Two blocks carry the ends of a cable stripper's blade shaft and let it rise 12 mm; 600 are made a year. Each slides in a window, 76 mm wide with 8.5 mm bottom corners and an open top, in a 30 mm steel frame. Heights are from the shaft's axis. The window's floor must stop the block with the axis 40 mm above it. A self-aligning bearing, 62 by 20 mm, sits 8 mm inside the frame's outer face, with a 0.5 mm shim and a circlip. An M12 screw with a 20 by 5 mm head holds the block up, the head's top at 52 mm; a lump in the cable must be able to lift the block 8 mm off it. Round the screw, a 30 mm spring seat presses down at 59 mm with 1530 to 2230 N. Cutting pushes up with 1360 N. Inside the frame, 6 mm are free before a turning nut. Chips and dust are everywhere.

Cast iron slides well on a greased steel frame, so the block needs no separate liners. It is nearly a rectangle, so it is milled from bar and needs no pattern.

The body is 75.9 mm wide, 0.1 mm less than the window. Its bottom corners are cut off by 9 mm, so that it lands on the floor and not on the corner radii. A flange 4 mm thick and 90 mm wide runs on the frame's inner face and takes end thrust.

The screw's head sits in a T-slot under a 7 mm lip. The slot is 13.1 mm high: 5 for the head, 8 for the lump and 0.1 play. Its floor stops the lift and still leaves 6.4 mm of iron above the circlip groove.

Circlip groove and bearing seat open outward, where they can be reached. Two M6 grease nipples feed 1 mm deep grooves in the sliding faces through 3 mm cross holes.

The model, in build123d:

```python
"""Sliding block. Its flange runs on the frame's inner face. It hangs by a T-slot on the adjuster's head, and can lift off it as far as the slot's floor."""

import math
from build123d import *

STAND_HALF = 190  # from the machine's middle to the frame's outer face
FRAME_THICK = 30
FRAME_MID = STAND_HALF - FRAME_THICK / 2
WINDOW = 76
BLOCK_BELOW, BLOCK_ABOVE, BLOCK_PLAY = 40, 59, 0.1
BLOCK_FLANGE, BLOCK_FLANGE_WIDTH, BLOCK_LIP, BLOCK_CORNER = 4, 90, 7, 9
FLANGE_PLAY = 0.05  # between each block's flange and its frame
NIPPLE_D = 6
NIPPLE_TAP = 8
NIPPLE_HOLE = 17
NIPPLE_Y = 28
NIPPLE_Z = 44
GREASE_WAY, GREASE_GROOVE, GREASE_RUN, GROOVE_CUTTER = 3, 1, 60, 40  # cross hole, and depth and length of the groove down each way
BLOCK_HALF = (WINDOW - BLOCK_PLAY) / 2
GREASE_CUTTER_Y = BLOCK_HALF - GREASE_GROOVE + GROOVE_CUTTER / 2
ADJUSTER_D = 12
ADJUSTER_HEAD_D, ADJUSTER_HEAD = 20, 5
LUMP = 8  # how far a lump can lift a block off its setting: the blade shaft then leans 1.3 degrees
T_SLOT_NECK, T_SLOT_WIDTH, T_SLOT_HEIGHT = ADJUSTER_D + 1, ADJUSTER_HEAD_D + 1, ADJUSTER_HEAD + LUMP + BLOCK_PLAY
BEARING_D = 62
CLIP_X = 182
ALIGN_WIDTH = 20
BORE_GROOVE_D = 65
BORE_GROOVE = 2.15
BEARING_SHIM = 0.5
BORE_CLIP = 2
SHIM_ROOM = BEARING_SHIM + BORE_CLIP - BORE_GROOVE
BLOCK_ROOM = (SHIM_ROOM, SHIM_ROOM)
SHOULDER_BORE = 55
EDGE = 0.5  # chamfer on turned edges and on the mouths of bores
PITCH = {4: 0.7, 5: 0.8, 6: 1, 8: 1.25, 10: 1.5, 12: 1.75, 16: 2}
PX = (1, 0, 0)
NX = (-1, 0, 0)
PY = (0, 1, 0)
UP, DOWN = (Align.CENTER, Align.CENTER, Align.MIN), (Align.CENTER, Align.CENTER, Align.MAX)
SIDES = (-1, 1)


def tan(degrees):
    return math.tan(math.radians(degrees))


def facing(at, way, turn=0):
    """A place whose z points along way, turned about it."""
    across = PY if way[0] else NX if way[1] > 0 else PX
    return Plane(at, across, way).location * Rot(0, 0, turn)


def drill(d, depth, face, *points):
    """Holes into the face that looks that way."""
    with Locations(*[facing(p, face) for p in points]):
        Cylinder(d / 2, depth, align=DOWN, mode=Mode.SUBTRACT)


def tap_drill(d):
    return round(d - PITCH[d], 1)


def countersink(d, angle, face, *points):
    with Locations(*[facing(p, face) for p in points]):
        Cone(0, d / 2, d / 2 / tan(angle / 2), align=DOWN, mode=Mode.SUBTRACT)


def bearing_seat(side, z, width, to_shoulder, to_groove):
    """Housing seat for the self-aligning bearing 2206, H7, from the outer face, with its lead-in, shoulder and circlip groove."""
    out, face = (side, 0, 0), (side * FRAME_THICK / 2, 0, z)
    drill(SHOULDER_BORE, FRAME_THICK + 2 * BLOCK_FLANGE, out, face)
    drill(BEARING_D, STAND_HALF - CLIP_X + width + to_shoulder, out, face)
    countersink(BEARING_D + 2 * EDGE, 90, out, face)
    drill(BORE_GROOVE_D, BORE_GROOVE, (-side, 0, 0), (side * (CLIP_X + to_groove - FRAME_MID), 0, z))


face = FRAME_THICK / 2
with BuildPart() as block:
    with BuildSketch(Plane.YZ.offset(face)) as body:
        with Locations((0, -BLOCK_BELOW)):
            Rectangle(2 * BLOCK_HALF, BLOCK_BELOW + BLOCK_ABOVE, align=(Align.CENTER, Align.MIN))
        chamfer(body.vertices().group_by(Axis.Y)[0], BLOCK_CORNER)
    extrude(amount=-FRAME_THICK - FLANGE_PLAY)
    with Locations((-face - FLANGE_PLAY - BLOCK_FLANGE / 2, 0, -BLOCK_BELOW)):
        Box(BLOCK_FLANGE, BLOCK_FLANGE_WIDTH, BLOCK_BELOW + BLOCK_ABOVE, align=UP)
    bearing_seat(1, 0, ALIGN_WIDTH, *BLOCK_ROOM)
    with Locations((0, 0, BLOCK_ABOVE - BLOCK_LIP)):
        Box(2 * FRAME_THICK, T_SLOT_WIDTH, T_SLOT_HEIGHT, align=DOWN, mode=Mode.SUBTRACT)
        Box(2 * FRAME_THICK, T_SLOT_NECK, BLOCK_LIP, align=UP, mode=Mode.SUBTRACT)
    for side in SIDES:  # grease goes from a nipple through a cross hole to a groove in the way
        drill(NIPPLE_D, NIPPLE_TAP, PX, (face, side * NIPPLE_Y, NIPPLE_Z))
        drill(tap_drill(NIPPLE_D), NIPPLE_HOLE, PX, (face, side * NIPPLE_Y, NIPPLE_Z))
        drill(GREASE_WAY, BLOCK_HALF - NIPPLE_Y, (0, side, 0), (0, side * BLOCK_HALF, NIPPLE_Z))
        with BuildSketch(Plane.YZ), Locations((side * GREASE_CUTTER_Y, NIPPLE_Z - GREASE_RUN / 2)):
            SlotCenterToCenter(GREASE_RUN, GROOVE_CUTTER, rotation=90)
        extrude(amount=BORE_GROOVE / 2, both=True, mode=Mode.SUBTRACT)

result = block.part
```
